Background: the padding in the backrest of a therapy chair, between a plywood board and a stretched cover.

Requirements:
- The board is 608 mm high. It is 462 mm wide below. At 339 mm from its lower edge a radius of about 400 mm blends the sides into a taper, to 350 mm at the top. Its corners have radii of 19 mm below and 34 mm above, and the padding must match it all round.
- Six metal inserts in the board have 14 mm flanges that stand 1.2 mm proud on the padded side. They sit 69, 229 and 469 mm up, 85 mm to each side of the middle. The patient must not feel them.
- The cover is glued on and cannot follow a sharp edge.
- A 100 kg patient leans on it for a whole session.
- 200 a year.

The board gives the outline, so the choices left are thickness, edge and grade of foam. I make the foam 41 mm thick. That leaves almost 40 mm over the proud flanges of the inserts, and the flanges simply sink into the soft back face, so it needs no pockets. If a quarter of a 100 kg patient's weight, 245 N, rests on 300 x 300 mm of the back, it presses with 2.7 kPa. I take a foam of at least 40 kg/m³ that needs 4 kPa for 40% compression, so more than 23 mm stay over the flanges.

The front edge is rounded to 12 mm all the way round. The cover can then be drawn over it along the sides without a crease, and the patient's arm meets no corner at the narrow top. At the four corners a flat sheet would still pleat: round a lower one, 86 mm of it would have to gather into 30 mm by the foam's back face. The cover must be sewn to shape there. The back face stays flat and sharp-edged for gluing to the board.

It is cut from a slab with an oscillating knife, since a router snatches and tears soft foam. The knife follows the same outline as the board's cutter, so the two match, and the edge is rounded afterwards. A foaming mould would give a skin that the cover hides anyway, and 200 pieces would not repay it.

The part in OpenSCAD (millimetres):

```openscad
// Back foam. x runs up from the cover's lower edge, 1 mm below the board's; z runs forward from the cover's back, so the foam starts on the board's face at z = 13.

$fn = 96;

BACK_L = 610;
BACK_W = 464;
BACK_TOP_W = 352;
BACK_WAIST = 340;
BACK_H = 55;
HIDE_T = 1;
PLY_T = 12;
PAD_R = 12;

// Corners (x, y, radius), counterclockwise.
BACK = [
    [0, -BACK_W / 2, 20],
    [BACK_WAIST, -BACK_W / 2, 400],
    [BACK_L, -BACK_TOP_W / 2, 35],
    [BACK_L, BACK_TOP_W / 2, 35],
    [BACK_WAIST, BACK_W / 2, 400],
    [0, BACK_W / 2, 20]
];

start = HIDE_T + PLY_T;
inset = HIDE_T;

// Outward normal of the edge from a to b.
function normal(a, b) =
    let (d = [b.x - a.x, b.y - a.y])
    [d.y, -d.x] / norm(d);

// Arc that rounds corner p between its neighbours a and b, moved inward by inset.
function corner_arc(a, p, b, inset) =
    let (
        n1 = normal(a, p),
        n2 = normal(p, b),
        centre = [p.x, p.y] - p[2] * (n1 + n2) / (1 + n1 * n2),
        from = atan2(n1.y, n1.x),
        turn = acos(n1 * n2),
        steps = $fn / 4
    )
    [for (i = [0:steps])
        centre + (p[2] - inset) * [cos(from + turn * i / steps), sin(from + turn * i / steps)]];

// A convex face through corners (x, y, radius), moved inward by inset.
module outline(points, inset = 0) {
    n = len(points);
    polygon([
        for (i = [0:n - 1])
            each corner_arc(points[(i + n - 1) % n], points[i], points[(i + 1) % n], inset)
    ]);
}

// Block with its top edge rounded by r.
module cushion(corners, height, r) {
    steps = $fn / 4;
    hull()
        for (i = [0:steps]) {
            a = 90 * i / steps;
            linear_extrude(height = height - r * (1 - sin(a)))
                outline(corners, inset + r * (1 - cos(a)));
        }
}

translate([0, 0, start])
    cushion(BACK, BACK_H - inset - start, PAD_R + HIDE_T - inset);
```
